- The keel joins a diving camera housing to two hand grips and stands on the ground.
- Datum: ground, centre plane and the axis of the housing's clamping knob.
- Housing: a 42 × 27 mm block sits at height 27, centred on the knob, with 5 mm pegs 4 mm long, 15 mm to each side. The 1/4-20 knob's head bears from below at height 14.
- Grips: sockets 40.3 × 13.3 mm, centred at height 36.5 and 10.5 mm behind the knob, with floors 118.5 mm from the centre. Two M5 screws each, 30 mm apart. A 22 mm upright tube stands 122 mm out on the right, in line with the socket's middle.
- Feet: two rubber caps of 14 mm bore, 49 mm to each side, axis at height 11, their bores ending 69 mm ahead. One curved foot behind, its top at height 7, with four M3 screws on a 100 mm radius about a point 31.5 mm ahead of the knob, 4.5° and 13° to each side.
- Load: 150 N at one grip, 110 mm up.
- Sea water; 1,500 a year.

A bar that rises at both ends and a looped skid under it make one piece if cast. It is gravity die cast in A356, heat treated to T6, then drilled, conversion coated and painted.

The bar is 40 by 13 mm with round edges. It lies low under the housing and climbs 16 mm on each side to the grips. Lifted by one grip, it bends at the block's edge with 150 × 101 = 15 N·m, or 16 MPa.

The right end is weaker, because a round notch clears the tube and leaves two legs about 9 mm wide, each with an M5 hole. A sideways pull gives 150 × 73.5 = 11 N·m there, about 31 MPa. The metal yields near 185.

A 46 by 31 mm pad carries the whole block. The skid is a 15 mm round rod, so the 14 mm caps grip it. It runs back from both front feet in one curve, is cut flat for the rear foot, and hangs from the bar on two drafted webs.

The part in CadQuery (millimetres):

```python
"""Keel. The origin is on the ground and the centre plane, 14.5 behind the knob's axis; y runs to the rear, and the right grip is at -x."""

from math import cos, hypot, radians, sin, tan
import cadquery as cq

KEEL_Y, KEEL_W, KEEL_T, KEEL_LOW, KEEL_HIGH, KEEL_RAMP = -4, 40, 13, 20.5, 36.5, (40, 76)
SKID_X, SKID_Z, SKID_D, SKID_FRONT, SKID_CORNER, SKID_APEX, SKID_R = 49, 11, 15, -83.5, 44, 58, (14, 100)
HEEL_H = 7
HEEL_SCREWS = (-13, -4.5, 4.5, 13)
TRIPOD_Y = -14.5
KEEL_PAD = (46, 31)
PEG_D = 5
PEG_X = 15
PEG_H = 4
M3_HOLE = (3, 8, 2.5, 6.5)
M5_HOLE = (5, 19.5, 4.2, 17)
PEG_HOLE = (PEG_D + 0.4, PEG_H + 0.5)
GRIP_X = 122
SOCKET_FLOOR = 3.5
KEEL_SCREWS = (KEEL_Y - 15, KEEL_Y + 15)
TUBE_D = 22
KEEL_END = GRIP_X - SOCKET_FLOOR


def turned(profile):
    """A solid of revolution about z from (radius, z) corners."""
    return cq.Workplane("XZ").polyline(profile).close().revolve(360, (0, 0, 0), (0, 1, 0))


def prism(plane, corners, half):
    """A polygon extruded to both sides of a plane."""
    return cq.Workplane(plane).polyline(corners).close().extrude(half, both=True)


def blind(d, depth, core=None, thread=0):
    """A blind hole down from z = 0, with the drill's point; a tapped one is d wide for the length of its thread."""
    r = (core or d) / 2
    top = [(d / 2, 0), (d / 2, -thread), (r, -thread)] if core else [(r, 0)]
    return turned([(0, 0), *top, (r, -depth), (0, -depth - 0.6 * r)])


def rounded_line(workplane, points, radii):
    """An open polyline with a radius at each inner corner."""
    points = [cq.Vector(*p) for p in points]
    line = workplane.moveTo(points[0].x, points[0].y)
    for a, b, c, r in zip(points, points[1:], points[2:], radii):
        back, ahead = (a - b).normalized(), (c - b).normalized()
        trim = r / tan(back.getAngle(ahead) / 2)
        start, end = b + back * trim, b + ahead * trim
        line = line.lineTo(start.x, start.y).tangentArcPoint((end.x, end.y), relative=False)
    return line.lineTo(points[-1].x, points[-1].y).wire()


def keel_line(end):
    half = [(KEEL_RAMP[0], KEEL_LOW), (KEEL_RAMP[1], KEEL_HIGH), (end, KEEL_HIGH)]
    points = [(-x, z) for x, z in half[::-1]] + half
    return rounded_line(cq.Workplane("XZ", origin=(0, KEEL_Y, 0)), points, [18] * 4)


def post_section(top):
    """Across the web that hangs the skid from the bar."""
    r, lean = SKID_D / 2 + 1, (top - SKID_Z) * tan(radians(2))
    return (
        cq.Workplane("XZ")
        .moveTo(r, SKID_Z)
        .lineTo(r + lean, top)
        .lineTo(-r - lean, top)
        .lineTo(-r, SKID_Z)
        .threePointArc((0, SKID_Z - r), (r, SKID_Z))
        .close()
    )


def keel_casting(end=KEEL_END):
    y0, y1 = KEEL_Y - KEEL_W / 2 - 2, KEEL_Y + KEEL_W / 2 + 2
    # the post stops inside the bar, along its ramp
    x, z = KEEL_RAMP[0] - SKID_X, KEEL_LOW + 1
    run, rise = KEEL_RAMP[1] - KEEL_RAMP[0], KEEL_HIGH - KEEL_LOW
    above = [(x - run, z - rise), (x + run, z + rise), (x + run, 60), (x - run, 60)]
    post = (
        post_section(40)
        .extrude(40, both=True)
        .intersect(prism("YZ", [(y0 + 0.5, 0), (y1 - 0.5, 0), (y1, SKID_Z), (y1 - 1.2, 40), (y0 + 1.2, 40), (y0, SKID_Z)], 20))
        .cut(prism("XZ", above, 50))
        .translate((SKID_X, 0, 0))
    )

    half = [(SKID_X, SKID_FRONT), (SKID_X, SKID_CORNER)]
    skid = rounded_line(
        cq.Workplane("XY", origin=(0, 0, SKID_Z)),
        [*half, (0, SKID_APEX), *[(-x, y) for x, y in half[::-1]]],
        [*SKID_R, SKID_R[0]],
    )
    runner = (
        cq.Workplane("XZ", origin=(SKID_X, SKID_FRONT, SKID_Z))
        .circle(SKID_D / 2)
        .sweep(skid)
        .faces("<Y")
        .edges()
        .fillet(6)
        .cut(prism("YZ", [(26, 0), (33, HEEL_H), (70, HEEL_H), (70, 0)], 70))  # flat for the curved foot
    )
    bar = (
        cq.Workplane("YZ", origin=(-end, KEEL_Y, KEEL_HIGH))
        .slot2D(KEEL_W, KEEL_T)
        .sweep(keel_line(end))
    )
    pad = (
        cq.Workplane("XY", origin=(0, TRIPOD_Y, KEEL_LOW))
        .placeSketch(cq.Sketch().rect(*KEEL_PAD).vertices().fillet(5))
        .extrude(KEEL_T / 2, both=True, taper=2)
    )
    return runner.union(bar).union(pad).union(post).union(post.mirror("YZ"))


HEEL_CENTRE_Y = SKID_APEX - SKID_R[1] * hypot(SKID_X, SKID_APEX - SKID_CORNER) / SKID_X
HEEL_HOLES = [
    (-SKID_R[1] * sin(radians(a)), HEEL_CENTRE_Y + SKID_R[1] * cos(radians(a))) for a in HEEL_SCREWS
]
KEEL_TOP = KEEL_LOW + KEEL_T / 2
PEG_HOLES = [cq.Location((x, TRIPOD_Y, KEEL_TOP)) for x in (-PEG_X, PEG_X)]
KEEL_TAPS = [
    cq.Location((side * KEEL_END, y, KEEL_HIGH), (0, side * 90, 0)) for side in (1, -1) for y in KEEL_SCREWS
]
HEEL_TAPS = [cq.Location((x, y, HEEL_H), (180, 0, 0)) for x, y in HEEL_HOLES]

through = (
    cq.Workplane("XY")
    .moveTo(-GRIP_X, KEEL_Y)
    .circle(TUBE_D / 2 + 0.3)  # room for the upright tube
    .moveTo(0, TRIPOD_Y)
    .circle(3.3)
    .extrude(KEEL_HIGH + KEEL_T)
)
part = keel_casting().cut(through)
for size, places in ((PEG_HOLE, PEG_HOLES), (M5_HOLE, KEEL_TAPS), (M3_HOLE, HEEL_TAPS)):
    hole = blind(*size).val()
    for place in places:
        part = part.cut(cq.Workplane(obj=hole.moved(place)))

result = part
```
